Under a quadcopter's deck, four arm roots need tying together from below, round a circuit board that hangs in the middle. From the board's mounting centre, M3 screws come down through deck and arms at 45.5 mm out and 20.5 ahead, 32.4 out and 15.8 ahead, 42.3 out and 45.5 behind, and 31.5 out and 34.4 behind, on both sides; this part must take their threads. The board reaches 21.5 mm to each side, 20.7 ahead and 28 behind, at the same height as this part, and motor leads rise beside it up to 30 mm out. Two 3.5 mm battery leads need an anchor just behind the board. At full thrust each rear arm presses down with 61 N at its inner screw. We need 400 a year.

A closed ring ties all four roots and leaves the middle free for the board. I rout it from 2.5 mm phenolic laminate. The deck above carries the bending with it, and the screws pass the arms' 61 N up into that deck, so the ring can be thin.

The opening starts 21.5 mm ahead of centre and ends 29.6 mm behind, which clears the board by 0.8 and 1.6 mm. At the sides it widens to about 32 mm for the rising leads.

The front and rear members are 5 mm wide and the sides about 6.5 mm at their waist. The rear member is narrow enough for a cable tie to bind both battery leads to it.

Thin laminate won't hold an M3 thread, so each screw gets a 4.2 mm hole for a pressed-in nut. Round lobes of about 6 mm radius leave some 4 mm of laminate outside the outer nuts.

The model, in build123d:

```python
"""Cross brace. A ring round the boards that ties the four arm roots together."""

import math
from collections import namedtuple
from build123d import *

Arm = namedtuple("Arm", "x y angle outer inner wrap curl sleeve_offset sleeve_yaw pads")
Lobe = namedtuple("Lobe", "x y r")
CROSS_T = 2.5
FRONT = Arm(94.5, -38, -19.7, 52, 66, (24, 42), -1, 2.5, 20, (-10.2, -6.3, -2.4))
REAR = Arm(90, 94, 45.5, 68, 83.5, (27.5, 58), 1, 2, -12, (2.4, 6.3, 10.2))
CORNERS = [(FRONT, -1), (FRONT, 1), (REAR, -1), (REAR, 1)]
EAR_R = 6.25
REAR_BAR, REAR_BAR_HALF = 29.6, 23.2  # the cross brace's rear member: its front edge, and where its back edge meets the arms
PRESS_NUT_HOLE = 4.2


def on_arm(arm, inward, across=0, side=1):
    """A place in plan, so far in from an arm's motor and so far to the left of its centre line."""
    cos, sin = math.cos(math.radians(arm.angle)), math.sin(math.radians(arm.angle))
    return side * (arm.x - inward * cos - across * sin), arm.y - inward * sin + across * cos


def arm_edge(arm, across, x):
    """Where a line beside an arm's centre line crosses x."""
    x0, y0 = on_arm(arm, 0, across)
    return x, y0 + (x - x0) * math.tan(math.radians(arm.angle))


ROOT_SCREWS = [on_arm(arm, inward, 0, side) for arm, side in CORNERS for inward in (arm.outer, arm.inner)]
REAR_BAR_END = arm_edge(REAR, EAR_R - 0.25, REAR_BAR_HALF)


def both_sides(half):
    return half + [Lobe(-p.x, p.y, p.r) if isinstance(p, Lobe) else (-p[0], *p[1:]) for p in reversed(half)]


def outline(points):
    """A sketch through corners (x, y, radius), counter-clockwise. At a Lobe the edge wraps round that circle."""
    wraps = [(Vector(p[:2]), p.r if isinstance(p, Lobe) else 0) for p in points]
    runs = []
    for (a, ra), (b, rb) in zip(wraps, wraps[1:] + wraps[:1]):
        out = (b - a).normalized().rotate(Axis.Z, -math.degrees(math.acos((ra - rb) / (b - a).length)))
        runs.append((a + out * ra, b + out * rb))
    with BuildSketch() as sketch:
        with BuildLine():
            for (start, end), (onward, _) in zip(runs, runs[1:] + runs[:1]):
                Line(start, end)
                if (onward - end).length > 1e-6:
                    TangentArc(end, onward, tangent=end - start)
        make_face()
        for p in points:
            if not isinstance(p, Lobe) and p[2]:
                fillet(sketch.vertices().sort_by_distance((*p[:2], 0))[0], p[2])
    return sketch.sketch


outside = [(22, -26.5, 5), (31.5, -20.8, 6), Lobe(*on_arm(FRONT, FRONT.outer), EAR_R), (28.2, 12, 47),
           Lobe(*on_arm(REAR, REAR.outer), EAR_R - 0.25), (*REAR_BAR_END, 4)]
inside = [(21, -21.5, 4), (31.5, -3.5, 20), (32.5, 17.5, 22), (22.5, REAR_BAR, 5)]
with BuildPart() as plate:
    with BuildSketch():
        add(outline(both_sides(outside)))
        add(outline(both_sides(inside)), mode=Mode.SUBTRACT)
    extrude(amount=CROSS_T)
    with Locations([(*at, CROSS_T) for at in ROOT_SCREWS]):
        Hole(PRESS_NUT_HOLE / 2)

result = plate.part
```
